- This is the top cover of a person-like serving robot: it closes the torso from its rim up to the neck. 60 a year.
- Datum: neck axis, and the height of the torso's rim.
- Rim: two half ellipses that meet 45 mm ahead of the axis, where the half width is 199 mm. It reaches 195 mm forwards and 146 mm back. Behind the joint a ring, glued into the torso, stands 7 mm up into the cover. It lies 3.2 mm in from the outline at the rim's height and 5 mm in at its top.
- Neck: a steel post 25.4 mm across passes through. A steel disc, 78 mm across, supports the cover from below with its top at 44 mm. It has three M4 threads at a radius of 33 mm, 120° apart, one of them straight ahead. Shims of 0.91 mm under the neck set the disc's height, so that the cover comes down on the torso's rim; post and collar move with the disc.
- Above, a collar 104 mm across turns with its underside at 48.2 mm. Screw heads at those threads run in its slots and end its swing.
- Soup may be spilt on it. It is in full view and painted.
- The whole outside must need little tooling.

A visible, rounded lid about 400 mm wide, 60 times a year, points to vacuum forming in ABS. One buck makes it, and the open shape lifts straight off.

The wall is 3 mm. On the disc at 44 mm, that puts the top at 47 mm and leaves the collar 1.2 mm of air. Beside and behind the neck the surface falls all the way to the rim, and turns down almost upright in the last few millimetres, so spills run off outside. In front of the neck lies a crescent-shaped scoop up to 24 mm deep. It holds a puddle, which has to be wiped out.

The post's hole is routed to 26 mm and hides under the collar. Three drilled holes of 4.5 mm take M4 cap screws into the disc. They hold the cover down on the torso's rim without glue, so a fitter can lift it off, and their heads are the stops for the turning collar.

The part in CadQuery (millimetres):

```python
"""Shoulder deck.

The front lies toward -x. The neck's axis stands at x = 102, y = 0, and the torso's rim lies at z = 896.
"""

import math
import cadquery as cq

WALL = 3
CLEAR = {3: 3.4, 4: 4.5, 5: 5.5, 6: 6.6, 8: 9}  # clearance holes
SEAM_X = 57
CHEST_Z, CHEST = 896, (150, 191, 199)
NECK_X, NECK_D, DECK_Z = 102, 104, 943
DECK = [(0, 896), (0.007, 903), (0.03, 910), (0.07, 917), (0.12, 922), (0.18, 926), (0.25, 929), (0.35, 932), (0.5, 936), (0.7, 940), (0.85, 942), (1, DECK_Z)]
SCOOP_DEPTH, SCOOP_X, SCOOP_TIP_X, SCOOP_TIP_Y, SCOOP_BACK, SCOOP_RIM, SCOOP_FRONT = 24, 12, 52, 135, 40, 0.14, 0.3
DECK_SCREW_R, DECK_SCREW_ANGLES = 33, (60, 180, 300)
POST_D = 25.4


def polar(radius, angle):
    return radius * math.cos(math.radians(angle)), radius * math.sin(math.radians(angle))


def ease(t):
    t = min(max(t, 0), 1)
    return t * t * (3 - 2 * t)


def deck_point(share, z, angle):
    """The deck's outside: an even fall from the neck to the rim, less the crescent scoop."""
    front, back, half = CHEST
    c, s = polar(1, angle)
    rim = cq.Vector(SEAM_X + (back if c > 0 else front) * c, half * s)
    neck = cq.Vector(NECK_X + NECK_D / 2 * c, NECK_D / 2 * s)
    x, y, _ = (rim + (neck - rim) * share).toTuple()
    behind = SCOOP_X + (SCOOP_TIP_X - SCOOP_X) * (y / SCOOP_TIP_Y) ** 2
    return cq.Vector(x, y, z - SCOOP_DEPTH * ease((behind - x) / SCOOP_BACK) * ease((share - SCOOP_RIM) / SCOOP_FRONT))


def deck_body(inset=0, rings=30, spokes=96):
    fall = cq.Edge.makeSpline(
        [cq.Vector(share * 150, z) for share, z in DECK],
        tangents=[cq.Vector(0.05, 1), cq.Vector(1, 0.03)],
        scale=False,
    )

    def at(t, angle):
        p = fall.positionAt(t)
        return deck_point(p.x / 150, p.y, angle)

    sections = []
    for k in range(rings + 1):
        t, points = k / rings, []
        for angle in (360 * n / spokes for n in range(spokes)):
            along = at(min(t + 0.002, 1), angle) - at(max(t - 0.002, 0), angle)
            around = at(t, angle + 0.3) - at(t, angle - 0.3)
            point = at(t, angle) + along.cross(around).normalized() * inset
            z = CHEST_Z - inset / 2 if k == 0 else DECK_Z - inset if k == rings else point.z
            points.append(cq.Vector(point.x, point.y, z))
        ring = cq.Edge.makeSpline(points, periodic=True, parameters=list(range(spokes + 1)))
        sections.append(cq.Wire.assembleEdges([ring]))
    return cq.Solid.makeLoft(sections)


deck = cq.Workplane(obj=deck_body()).cut(cq.Workplane(obj=deck_body(WALL)))

# under the collar
holes = (
    cq.Workplane("XY", origin=(NECK_X, 0, DECK_Z))
    .circle(POST_D / 2 + 0.3)
    .pushPoints([polar(DECK_SCREW_R, a) for a in DECK_SCREW_ANGLES])
    .circle(CLEAR[4] / 2)
    .extrude(2 * WALL, both=True)
)

result = deck.cut(holes)
```
